Cooling air enters a generator's canopy through a channel at each side of the control cabinet, and engine noise escapes the same way. One wall of the channel is to absorb it.

- That wall is flat sheet steel, 591 long and 1,320 high. At its front end a fold takes up the first 4 mm.
- Opposite, a door jamb comes within 130 mm of the sheet; at least 100 mm must stay free for air.
- Flow: 1.7 m³/s in each channel.
- The air is fresh, at outdoor temperature, with dust and some damp.
- Nothing may stick out past the sheet's edges.
- Two per set, 800 a year.

Thickness is a bargain between noise and air. Foam 25 mm thick leaves 105 mm at the jamb, and 1.7 m³/s then pass at about 12 m/s. At 50 mm only 80 would be left, below the limit, and the pressure lost there would rise by some 70%.

Foam suits the place because the air is cool here, and it is light enough to be held by glue alone. A plain rectangle is cut from sheet, with no holes or shaped edges.

It measures 575 x 1,310. Starting 8 mm from the front, it clears the fold by 4 mm and ends 8 mm before the rear edge. Top and bottom stay 5 mm inside the sheet, so a piece glued slightly askew still does not overhang.

The model, in CadQuery:

```python
"""Baffle lining."""

import cadquery as cq

LINING = 25
LININGS = {"Baffle": (575, 1310), "Rear": (270, 1370), "End": (700, 1270), "Roof": (405, 1040)}


def make_lining(where):
    return cq.Workplane("YZ").rect(*LININGS[where]).extrude(LINING)


result = make_lining("Baffle")
```
